If a wall-climbing machine loses its grip, a safety line catches it. This part carries the line's eye ahead of the machine. Two a year, outdoors.

Datum: front face of the upright front plate, on the machine's centreline, at the top of the base plate.
- Front plate: one M10 screw, 15 mm above the base plate, from behind.
- Base plate: M10 screws from below, 40 and 195 ahead of the datum.
- Eye: bought, rotating, M12 × 24 shank; its ring's middle stands 27 ahead of its seat.
- A gearbox beside the part ends 184 ahead of the datum. The line must be able to swing sideways in front of it.
- Room: 20 to each side, 40 high.
- Load: 6 kN at the ring, straight ahead or sideways.

A sideways catch governs. I end the beam at 265 mm, which puts the eye's seat 81 mm ahead of the gearbox, so the line can swing. The ring's middle is then at 292 mm, or 97 mm beyond the front screw, and 6 kN gives 582 N m there.

That is also the weakest section, because the M10 hole goes through it. A 30 mm square bar has 30 × (30³ - 10³) / 12 = 65,000 mm⁴, so the stress is 134 MPa. 6061-T6 yields at 240. A 25 mm bar would reach 239 MPa, with no reserve.

The square section needs no shaping. I saw it to length, drill and tap it, and anodise it. The eye's thread is 27 mm deep for its 24 mm shank, so the eye seats on its collar before the shank bottoms. The base plate's threads run through the full 30 mm.

CAD program (CadQuery, mm):

```python
"""Anchor beam. The origin is on its axis at the front plate's face, 15 above the brief's datum; y points ahead, z up."""

import cadquery as cq

COARSE = {3: 0.5, 4: 0.7, 5: 0.8, 6: 1.0, 8: 1.25, 10: 1.5, 12: 1.75}
BEAM, BEAM_END, BEAM_SCREWS, ANCHOR_SHANK = 30, 415, (190, 345), 24  # the safety line's beam lies on the base plate; its end and screws are counted from 150 behind the front plate's face
FRONT_Y = 150


def tapped(face, d, depth):
    """A coarse thread; a blind one is drilled three pitches deeper."""
    return face.cboreHole(d - COARSE[d], d, depth, depth + 3 * COARSE[d])


length = BEAM_END - FRONT_Y
beam = cq.Workplane("XY").box(BEAM, length, BEAM, centered=(True, False, True))
beam = tapped(beam.faces("<Y").workplane(origin=(0, 0, 0)), 10, 22)
beam = tapped(beam.faces(">Y").workplane(origin=(0, length, 0)), 12, ANCHOR_SHANK + 3)
beam = (
    beam.copyWorkplane(cq.Workplane("XY", origin=(0, 0, BEAM / 2)))
    .pushPoints([(0, y - FRONT_Y) for y in BEAM_SCREWS])
    .hole(10)
)

result = beam
```
